To hold a robot's joint without power, a sprung 5 mm pin shoots inward and catches this wheel on the motor's shaft. The wheel sits on a friction ring that is 31.5 mm across and 4 long, between a spacer and a circlip, and that slips at 3.5 N m; the pin's tip waits 29.5 mm from the axis and ends at 25.5, and needs 4 ms for the way. The shaft turns at up to 3,030 rpm, the catch must not push the pin back out, and 600 wheels are needed a year.

Three narrow spokes leave the pin time to get home. At 29 mm radius the free gap is about 104°, which passes in 5.7 ms at 3,030 rpm, against the pin's 4 ms. With six spokes it would be open for only 2.4 ms.

The spokes reach 58 mm across, so the pin overlaps them by 3.5 mm and clears them by 0.5 when drawn back. Their flanks are parallel. The pin lies beside the spoke's middle, so it leans about 9° to the flank, and 3.5 N m push it outward with about 20 N. Friction on the flank and in the pin's 6 mm long guide resists with about twice that at a coefficient of 0.1, so the catch doesn't push the pin back out.

The friction ring limits the torque, but the star itself is stopped dead, so it has to be light: a hub with a 2 mm rim and spokes 3 mm wide, 4 thick, about 10 g. At 3.5 N m the pin pushes with 128 N, which bends a spoke beyond its 1.5 mm root fillet to about 170 MPa. Plate of 450 HB bears that and the knocks, and needs no hardening after it is cut by laser and bored.

The part in build123d (millimetres):

```python
"""Large brake star. Light, since the pin stops it dead; the spokes' flanks are parallel, and so nearly in line with the pin that friction holds it in."""

import math
from types import SimpleNamespace
from build123d import *

FRONT = 2
OUTPUT_RING_T = 5
BEARING_W = 7
PLATE_T = 3
POST_H = 13
BOARD_T = 1.6
RING_LIP = 0.4
RING_GAP = 1.5
MOTOR_RING_SET = 0.4
STAR_T, STAR_RIM, STAR_SPOKE, STAR_ROOT, CLUTCH_T = 4, 2, 3, 1.5, 0.75  # the star and its slip ring lie between a spacer and a circlip
GREASE_WALL_T = 1.5
SHAFT_SEAL_W = 7
SEAL_Z = FRONT + 0.5
SEAL_SHOULDER = 1
MOTOR_PLUG = SimpleNamespace(size=(5.3, 12, 16), poles=3, pitch=3.5, hole=1.8, amps=15)
HEAVY_PLUG = SimpleNamespace(size=(8.2, 20.5, 24), poles=3, pitch=6, hole=3.1, amps=30)


def joint_size(**sizes):
    """One size of joint. z runs from the socket that its output enters toward the cap, x toward the neck."""
    j = SimpleNamespace(**sizes)
    j.spigot = 2 * j.m + 4
    j.seal_end = j.out + j.pilot
    j.seal_bore, j.seal_floor = j.gear + 2 * SEAL_SHOULDER, SEAL_Z + j.seal_w
    j.wave_z = j.out - BEARING_W - j.wave[1]
    j.ring_z = j.out + j.teeth - 1  # the output bearing's outer ring
    j.flex_z = j.ring_z + j.ring_w
    j.wall_z = j.flex_z + j.flex_t
    j.carrier_z = j.wall_z + GREASE_WALL_T
    j.seat_z = j.wall_z + j.m + 1
    j.shaft_seal_z = j.carrier_z - SHAFT_SEAL_W
    j.stack_z = j.carrier_z + 1 + j.winding
    j.collar_z = j.stack_z - 2  # the rotor shaft's, at the end of its seal land
    j.bearing_z = j.stack_z + j.stack + j.rear
    j.plate_z = j.bearing_z + BEARING_W
    j.post_z = j.plate_z + PLATE_T
    j.star_z = j.post_z + 2.5
    j.star_bore = j.journal + 2 * CLUTCH_T
    j.clip_z = j.star_z + STAR_T
    j.board_z = j.post_z + POST_H
    j.board_top = j.board_z + BOARD_T
    j.boss_z = j.board_top + j.top_post
    j.shaft_end = j.board_z - RING_GAP - RING_LIP - MOTOR_RING_SET
    j.encoder_z = j.board_top + RING_GAP  # the output encoder ring's face
    j.tube_z = (1 - j.spigot, j.encoder_z + OUTPUT_RING_T)
    j.cam_z = (j.out + 2, j.out + j.teeth - 1)
    j.plate_r = j.r - j.wall - 1.5
    j.slope = math.degrees(math.atan((j.rim[1] - j.rim[0]) / (2 * j.r)))
    return j


LARGE_SHAFT = dict(journal=30, bearing=42, wave=(0.5, 2), shaft_seal=(35, 47), clip=(28.6, 1.5, 5), star=58, magnet=44, shaft_bore=23, tube=22, tube_bore=19, tube_bush=25)
SMALL_SHAFT = dict(journal=20, bearing=32, wave=(0.4, 1.6), shaft_seal=(25, 35), clip=(19, 1.2, 4), star=35, magnet=34, shaft_bore=16, tube=15, tube_bore=12, tube_bush=17)
LARGE = joint_size(
    r=75.5, axis=79, neck=97, top=174, rim=(13, 53), edge=13, waist=3, taper=82, blend=4, posts=6,
    wall=4.5, socket=69.5, m=5, n=8, sunk_l=16, out=5, pilot=5, web=2, pocket=57.5, seal=128, seal_w=5, o_ring=120, out_l=16,
    gear=142, gear_pcd=132, gear_l=45, spline=113, out_pcd=100, pitch_d=81, teeth=17, ring_w=24, ring_bore=118, flex_t=3, seat_r=61, seat_h=14,
    stator=115, stack=25, winding=6.5, gap_d=87, rotor_bore=72, carrier=119, rear=13, hub=86, plate_pcd=70, **LARGE_SHAFT,
    post_r=62, top_post=32, window=22, lead=(49.5, 25, 12), core=2.8, plug=HEAVY_PLUG, plug_r=(36, 58), plug_angle=44)
MEDIUM = joint_size(
    r=60, axis=63, neck=74, top=134, rim=(9, 40), edge=9, waist=2, taper=58, blend=5, posts=3,
    wall=5, socket=54.5, m=4, n=8, sunk_l=12, out=5, pilot=5, web=2, pocket=44.5, seal=100, seal_w=5, o_ring=90, out_l=14,
    gear=110, gear_pcd=102, gear_l=40, spline=86, out_pcd=77, pitch_d=63, teeth=14, ring_w=20, ring_bore=92, flex_t=3, seat_r=46.5, seat_h=12,
    stator=85, stack=23, winding=5.5, gap_d=63, rotor_bore=51, carrier=90, rear=2.5, hub=61, plate_pcd=52, **LARGE_SHAFT,
    post_r=48, top_post=18, window=20, lead=(36, 15, 10), core=2.2, plug=MOTOR_PLUG, plug_r=(33, 44), plug_angle=32)
SMALL = joint_size(
    r=44, axis=54, neck=66, top=112, rim=(9, 34), edge=8, waist=2, taper=55, blend=6, posts=3,
    wall=4, socket=39, m=3, n=6, sunk_l=10, out=4, pilot=4, web=1, pocket=31, seal=72, seal_w=4, o_ring=64, out_l=10,
    gear=80, gear_pcd=74, gear_l=30, spline=62, out_pcd=54, pitch_d=43, teeth=11, ring_w=16, ring_bore=66, flex_t=2, seat_r=33.5, seat_h=9,
    stator=60, stack=14, winding=4, gap_d=43, rotor_bore=33, carrier=64, rear=2, hub=43, plate_pcd=38, **SMALL_SHAFT,
    post_r=34, top_post=18, window=16, lead=(25, 17, 6), core=1.6, plug=MOTOR_PLUG, plug_r=(22, 30), plug_angle=34)
SIZES = {"Large": LARGE, "Medium": MEDIUM, "Small": SMALL}
size = "Large"

j = SIZES[size]
hub = j.star_bore / 2 + STAR_RIM
with BuildPart() as star:
    with BuildSketch() as shape:
        Circle(hub)
        with PolarLocations(0, 3, 60):
            Rectangle(j.star / 2, STAR_SPOKE, align=(Align.MIN, Align.CENTER))
        Circle(j.star / 2, mode=Mode.INTERSECT)
        fillet([v for v in shape.vertices() if math.hypot(v.X, v.Y) < hub + 0.1], STAR_ROOT)
        Circle(j.star_bore / 2, mode=Mode.SUBTRACT)
    extrude(amount=STAR_T)

result = star.part
```
